A lens support's die-cast aluminium foot needs a thread that outlasts daily use with steel 1/4-20 UNC tripod screws to ISO 1222, which stand up to 5.5 mm above their plate. Taking the foot's flat sole as datum, the foot is 7.9 mm thick here and offers a round boss 17 mm across; it must bear on the plate itself, and stay closed above the thread. With the tripod laid level over a shoulder, the 3 kg outfit, centred about 60 mm from the sole, pulls on the thread with about 100 N, besides the screw's own tightening, in rain and dust, and the yearly need is 20,000.

Steel screws would wear a thread cut in the aluminium, so the thread gets its own piece in stainless 303, which turns freely from bar and resists rust. The foot is too thin for much outside thread, so the socket is cast in.

It is 11 mm across, which leaves 3 mm of aluminium in the boss, and 6.5 mm long. Set 0.2 mm above the sole, it lets the casting bear on the plate, gives the screw 6.7 mm of depth and leaves 1.2 mm of foot above.

A groove 1.5 mm wide and 0.8 mm deep at mid-length fills with aluminium and stops the socket pulling out: 100 N on its 26 mm² flank is 4 MPa, and a screw tightened to 1000 N adds about 40 MPa. A knurl on the outside resists turning. The upper rim is rounded to 0.8 mm, so that it does not cut a sharp corner into the thin roof.

The model, in CadQuery:

```python
"""Tripod socket. Z = 0 is its lower face, 0.2 mm above the foot's sole; Z points up into the foot."""

import cadquery as cq

SOCKET_D = 11
SOCKET_L = 6.5
SOCKET_EDGE_R = 0.8
KEY_W = 1.5
SOCKET_KEY_D = 9.4
TRIPOD_D = 6.35


def socket_blank():
    groove = (
        cq.Workplane("XY", origin=(0, 0, SOCKET_L / 2))
        .circle(SOCKET_D / 2)
        .circle(SOCKET_KEY_D / 2)
        .extrude(KEY_W / 2, both=True)
    )
    return (
        cq.Workplane("XY")
        .circle(SOCKET_D / 2)
        .extrude(SOCKET_L)
        .faces(">Z")
        .edges()
        .fillet(SOCKET_EDGE_R)
        .cut(groove)
    )


# Knurled and grooved outside, 1/4-20 UNC inside
socket = socket_blank().faces(">Z").workplane().hole(TRIPOD_D)

result = socket
```
